The toy robot holds a flat, blade-like weapon with a sight in front of its left fist, and it must stay there for good. Take the middle of the fist's hole as zero across the toy, height 133.8 above the floor, and depth from the arm's middle plane. The hole is a rounded rectangle 5.12 mm wide and 7.12 high. It goes through the fist's front wall, from 8.7 to 4.4 mm forward, into a hollow palm. The fist is ABS. Above it the forearm reaches 16.1 mm forward, at about 160 mm above the floor.

The arm swings 11° each way past the pelvis, whose side is 20 mm inboard of the hole, so keep clear of it. A child may pull the weapon with 67 N, and it should add no more than 10 g to the hand. 100,000 a year are wanted.

A flat show piece only needs one good face, so the weapon is a soft polyurethane shell, open at the back: 4.5 mm deep, with a 1.5 mm face and a 1.6 mm rim, about 3 g in all. It is 40 mm high, and its sight comes to about 18 mm inboard of the hole, 2 mm clear of the pelvis. The blade's back lies 16.8 mm forward, 0.7 mm clear of the forearm.

A 5 x 7 mm peg, 0.06 mm a side smaller than the hole, is cemented in. Its glued area is about 94 mm², so a straight 67 N pull makes only 0.7 MPa. The peg is cored to avoid a sink mark. A web joins it to the rim and a 1.6 mm gusset braces it to the face.

Bending rules out ABS. Pulled forward at mid-blade, 17 mm above the peg, a stiff peg would see about 36 MPa. At the tip the lever is 36 mm and the stress about 75 MPa, more than ABS bears. A sideways pull would twist the peg as well, and break it sooner.

A stiff blade would fare no better: just above the sight, 17 mm below its top, the forward pull at the tip would make about 74 MPa in the rim. So a stouter peg alone won't do, and a piece that breaks off could choke a small child. The weapon is therefore moulded in thermoplastic polyurethane of about 85 Shore A. It bends toward the pull, so the peg sees mostly tension: 67 N on 24 mm², or 2.8 MPa, where this material bears over 20. The blade has about 38 mm² above the sight, and sees less. A two-part polyurethane cement bonds the peg to the ABS fist. Pull the first mouldings, cemented into their fists, at the tip with 67 N, forward and sideways, before any are sold.

CAD program (CadQuery, mm):

```python
"""Weapon, moulded in thermoplastic polyurethane of about 85 Shore A; a two-part polyurethane cement holds its peg in the ABS fist. x runs outboard, and its zero lies 1.3 mm outboard of the middle of the fist's hole; y runs to the back from the arm's middle plane, z up from the floor."""

import math
import cadquery as cq

WALL = 1.5
DRAFT = 0.7  # degrees; the peg's stem, web and gusset
SLIGHT = 0.55  # the peg's core
LEAN = 1.5  # the sight's base and the slot in it
WEAPON = [(-11, 170.5), (6.5, 170.5), (10, 165.5), (9.3, 160.5), (7.7, 158.7), (7.2, 151), (5, 144), (3.4, 141.5), (2.8, 130.5), (-18, 130.5), (-12.5, 151), (-12, 159), (-15, 161.5)]
PEG = (5, 7)
PEG_Z = 133.8
PEG_TIP = 4
PEG_WEB = 3.5  # from the peg's middle into the weapon's rim
WEAPON_X, WEAPON_Y, WEAPON_T = 1.3, -16.8, 4.5  # it passes the pelvis by 2 as the arm swings


def front(w, u=0, z=0):
    """The workplane that faces the front, w out from the arm's middle plane."""
    return cq.Workplane("XZ", origin=(u, -w, z))


def outline(points, grow=0.0):
    """The corners of a clockwise outline, larger all round by grow."""
    corners = [cq.Vector(u, z) for u, z in points]
    normals = [(b - a).normalized().cross(cq.Vector(0, 0, -1)) for a, b in zip(corners, corners[1:] + corners[:1])]
    grown = [p + (normals[k - 1] + normals[k]) * (grow / (1 + normals[k - 1].dot(normals[k]))) for k, p in enumerate(corners)]
    return [(p.x, p.y) for p in grown]


def prism(u, z, wide, high, corner, w0, w1, draft=0.0):
    """A rectangle with round corners, drawn out from w0 to w1; with draft it narrows on the way."""
    sketch = cq.Sketch().rect(wide, high).vertices().fillet(corner)
    return front(w0, u, z).placeSketch(sketch).extrude(w1 - w0, taper=draft)


def slab(points, w0, w1, grow0, grow1):
    """An outline drawn out from w0 to w1, grown by different amounts at the two ends."""
    return (
        front(w0)
        .polyline(outline(points, grow0)).close()
        .workplane(offset=w1 - w0)
        .polyline(outline(points, grow1)).close()
        .loft(ruled=True)
    )


def block(u0, u1, z0, z1, w0, w1):
    """A rib with these sizes at w0; it thickens toward w1."""
    grow = (w1 - w0) * math.tan(math.radians(DRAFT))
    return (
        front(w0, (u0 + u1) / 2, (z0 + z1) / 2)
        .rect(u1 - u0, z1 - z0)
        .workplane(offset=w1 - w0)
        .rect(u1 - u0 + 2 * grow, z1 - z0 + 2 * grow)
        .loft(ruled=True)
    )


face = WEAPON_T - WEAPON_Y
weapon = slab(WEAPON, -WEAPON_Y, face - 0.7, 0, -0.1).union(slab(WEAPON, face - 0.7, face, -0.1, -0.8))
weapon = weapon.union(prism(-15, 143, 8.6, 21, 1, -WEAPON_Y, face - 0.5, LEAN))  # the sight's base runs into the blade along its whole length

sight = (
    front(face - 0.6, -16)
    .polyline([(0, 133.2), (2.4, 133.4), (3.1, 134.2), (3.1, 142), (2.6, 142.4), (2.6, 143.6), (3.1, 144), (3.1, 151.8), (2.4, 152.6), (0, 152.8)])
    .close()
    .revolve(360, (0, 0, 0), (0, 1, 0))
)
weapon = weapon.union(sight)

hollow = front(-WEAPON_Y - 1).polyline(outline(WEAPON, -1.6)).close().extrude(WEAPON_T - WALL + 1)
weapon = (
    weapon.cut(hollow)
    .cut(prism(-13.5, 140.5, 8.4, 12, 1, -WEAPON_Y - 1, face - WALL))
    .cut(prism(-16, 143, 3, 16, 1, -WEAPON_Y - 1, face + 0.3, LEAN))
)

# peg and its stem
weapon = (
    weapon.union(prism(-WEAPON_X, PEG_Z, *PEG, 1.2, PEG_TIP, 9))
    .union(prism(-WEAPON_X, PEG_Z, *PEG, 1.2, 9, face - 1, -DRAFT))
)
weapon = weapon.faces(">Y").edges().chamfer(0.4)
weapon = weapon.union(block(-WEAPON_X, PEG_WEB - WEAPON_X, PEG_Z - PEG[1] / 3, PEG_Z + PEG[1] / 2, -WEAPON_Y, face - 1))  # joins the peg to the rim

gusset = (
    cq.Workplane("YZ")
    .polyline([(-9, PEG_Z + PEG[1] / 2), (-9, PEG_Z), (-face, PEG_Z), (-face, PEG_Z + 13), (WEAPON_Y, PEG_Z + 11)])
    .close()
    .extrude(4, both=True)
)
weapon = weapon.union(block(-WEAPON_X - 0.8, 0.8 - WEAPON_X, PEG_Z, PEG_Z + 14, 9, face - 1).intersect(gusset))
weapon = weapon.cut(prism(-WEAPON_X, PEG_Z, PEG[0] - 2.6, PEG[1] - 2.6, 1, PEG_TIP, face - 2.5, SLIGHT))

result = weapon
```
